Between a robot's tool extension and its gripper sits this plate, one in each of 3,000 arms a year. On one side is the end of an aluminium tube, 90 mm outside and 70 mm inside, to which it is joined for good. On the other, 25 mm further on, is a gripper body of 140 × 72 mm with four M8 threads at (±58, ±24) from the tube's axis. The gripper holds bars of 10 kg, 242 mm beyond its mounting face, and swings them fast in coolant mist.

A 10 kg bar bends the joint with 10 · 9.81 · 0.242 = 24 N m at rest. That is little for four M8 screws, so low mass and an easy weld decide. The plate is 6061-T6, like common tube, and is TIG welded to it.

It is turned as a ring of 154 mm. That takes in the screws, which lie 63 mm from the axis. A spigot of 69.8 mm, 6 mm long, enters the tube and centres the plate before welding. The bore is 60 mm.

The screws go in from the tube's side. Their heads sink 9 mm into 15 mm counterbores, with 16 mm of plate under them. The counterbores start 10 mm outside the tube, which leaves room for the weld.

The part in build123d (millimetres):

```python
"""Gripper plate."""

import math
from typing import NamedTuple
from build123d import *

HERE = Location()
STOCK = 3  # a drill's cut begins so far above the hole's mouth
LEAD_IN = 0.5
PITCH = {3: 0.5, 4: 0.7, 5: 0.8, 6: 1, 8: 1.25, 10: 1.5, 12: 1.75, 16: 2, 20: 2.5, 24: 3}
CLEARANCE = {3: 3.4, 4: 4.5, 5: 5.5, 6: 6.6, 8: 9, 10: 11, 12: 13.5, 16: 17.5, 20: 22}
HEAD = {3: (5.5, 2.5), 4: (7, 3), 5: (8.5, 4), 6: (10, 5), 8: (13, 6), 10: (16, 8), 12: (18, 10), 16: (24, 14), 20: (30, 17)}  # ISO 4762: head, key


def spots(points, at=HERE):
    return [at * Pos(*p) for p in points]


def corners(x, y):
    return [(x, y), (-x, y), (-x, -y), (x, -y)]


def up(z):
    return Pos(0, 0, z)


def down(z):
    return Pos(0, 0, z) * Rot(180, 0, 0)


class Holes(NamedTuple):
    """Like holes; each place lies in the mouth, with z pointing out. kind: drill, tap or ream; fine: a fine pitch; passage: how far the drill goes on."""
    places: list
    d: float
    depth: float
    kind: str = "drill"
    fine: float = 0
    passage: float = 0

    def at(self, where):
        return self._replace(places=[where * p for p in self.places])

    @property
    def pitch(self):
        return self.fine or PITCH[self.d]

    @property
    def pilot(self):
        """Diameter and depth of the drill."""
        if self.kind == "tap":
            return round(self.d - self.pitch + 0.001, 1), self.passage or self.depth + 3 * self.pitch
        return (self.d - (0.2 if self.d <= 13 else 0.5), self.depth) if self.kind == "ream" else (self.d, self.depth)


class Cut(NamedTuple):
    """Milled away above each place, to the height high: a circle (inner: what is hollow already) or a rectangle. fit: a seat's lead-in, on the radius and its angle."""
    places: list
    size: float | tuple
    high: float
    inner: float = 0
    fit: tuple = ()
    corner: float = 10

    def at(self, where):
        return self._replace(places=[where * p for p in self.places])


class Screws(NamedTuple):
    """Like cap screws; each place lies under a head. grip: what they pass before their thread; sunk: the counterbore's depth."""
    places: list
    m: int
    length: int
    grip: float
    sunk: float = 0

    def at(self, where):
        return self._replace(places=[where * p for p in self.places])

    @property
    def clear(self):
        return Holes([p * up(self.sunk) for p in self.places], CLEARANCE[self.m], self.sunk + self.grip + 1)

    @property
    def seats(self):
        return Cut(self.places, math.ceil(HEAD[self.m][0] * 1.1), self.sunk)

    @property
    def tapped(self):
        return Holes([p * up(-self.grip) for p in self.places], self.m, math.ceil(self.length - self.grip + 1.6 * PITCH[self.m]), "tap")


EXTENSION_Z = (25, 305)
GRIPPER_PLATE = [(30, -6), (34.9, -6), (34.9, 0), (77, 0), (77, 25), (30, 25)]
GRIPPER_Z = 330
GRIPPER_SCREWS = Screws(spots(corners(58, 24), down(-16)), 8, 30, 16, 9)


def outline(points):
    """A face through (x, y) or (x, y, radius) corners."""
    marks = []
    for before, here, after in zip(points[-1:] + points[:-1], points, points[1:] + points[:1]):
        p, a, b = Vector(*here[:2]), Vector(*before[:2]), Vector(*after[:2])
        half = math.radians((a - p).get_angle(b - p)) / 2
        marks.append([p, (a - p).normalized(), (b - p).normalized(), half, here[2] / math.tan(half) if len(here) > 2 else 0])
    for m, n in zip(marks, marks[1:] + marks[:1]):
        if (share := (n[0] - m[0]).length / max(m[4] + n[4], 1e-9)) < 1:
            m[4], n[4] = m[4] * share, n[4] * share
    edges = []
    for (p, a, b, half, t), (q, c, _, _, s) in zip(marks, marks[1:] + marks[:1]):
        if t > 1e-4:
            r = t * math.tan(half)
            edges.append(Edge.make_three_point_arc(p + a * t, p + (a + b).normalized() * (r / math.sin(half) - r), p + b * t))
        if (p + b * t - q - c * s).length > 1e-4:
            edges.append(Edge.make_line(p + b * t, q + c * s))
    face = Face(Wire(edges))
    return face if face.normal_at().Z > 0 else outline(points[::-1])


def oblong(wide, high, r=0):
    return outline([(*p, r) for p in corners(wide / 2, high / 2)])


def band(inner_d, outer_d, start, end):
    return [(inner_d / 2, start), (outer_d / 2, start), (outer_d / 2, end), (inner_d / 2, end)]


def broken(profile, size=LEAD_IN):
    """A turned profile with its square outer edges chamfered."""
    out = []
    for a, p, b in zip(profile[-1:] + profile[:-1], profile, profile[1:] + profile[:1]):
        u, v = (Vector(*p) - Vector(*a)).normalized(), (Vector(*b) - Vector(*p)).normalized()
        out += [(p[0] - u.X * size, p[1] - u.Y * size), (p[0] + v.X * size, p[1] + v.Y * size)] if p[0] and u.cross(v).Z > 0.98 else [p]
    return out


def spun(profile, at=HERE):
    """The solid of an (r, z) profile about the z of at."""
    return at * Solid.revolve(Plane.XZ * outline(profile), 360, Axis.Z)


def turn(profile, at=HERE, mode=Mode.ADD):
    revolve(at * (Plane.XZ * outline(profile)), Axis.Z.located(at), mode=mode)


def mill(*cuts):
    tools = []
    for cut in cuts:
        if isinstance(cut.size, tuple):
            tool = Solid.extrude(oblong(*cut.size, cut.corner), (0, 0, cut.high + 1))
        elif cut.fit:
            r, (wide, angle) = cut.size / 2, cut.fit
            tool = spun([(0, 0), (r, 0), (r, cut.high - wide / math.tan(math.radians(angle))), (r + wide, cut.high), (r + wide, cut.high + 1), (0, cut.high + 1)])
        else:
            tool = spun(band(cut.inner, cut.size, 0, cut.high + 1))
        tools += [place * tool for place in cut.places]
    if tools:
        add(tools, mode=Mode.SUBTRACT)


def drill(*groups):
    tools = []
    for holes in groups:
        r, (pilot, deep) = holes.d / 2, holes.pilot
        after = {"tap": [(r, -holes.depth), (pilot / 2, -holes.depth)], "ream": [(r, -deep)], "drill": []}[holes.kind]
        tool = spun([(0, STOCK), (r, STOCK), *after, (pilot / 2, -deep), (0, -deep - 0.3 * pilot)])
        tools += [place * tool for place in holes.places]
    add(tools, mode=Mode.SUBTRACT)


def groove(r, start, end):
    turn(band(2 * r, 2 * r + 20, start, end), mode=Mode.SUBTRACT)


def make_turned(profile, *screws, grooves=(), holes=()):
    """A turned piece, with the holes of the screws that pass it."""
    with BuildPart() as piece:
        turn(broken(profile))
        for sizes in grooves:
            groove(*sizes)
        for group in screws:
            mill(*[group.seats] * bool(group.sunk))
            drill(group.clear)
        for group in holes:
            drill(group)
    return piece.part


result = make_turned(GRIPPER_PLATE, GRIPPER_SCREWS.at(up(GRIPPER_Z - EXTENSION_Z[1])))
```
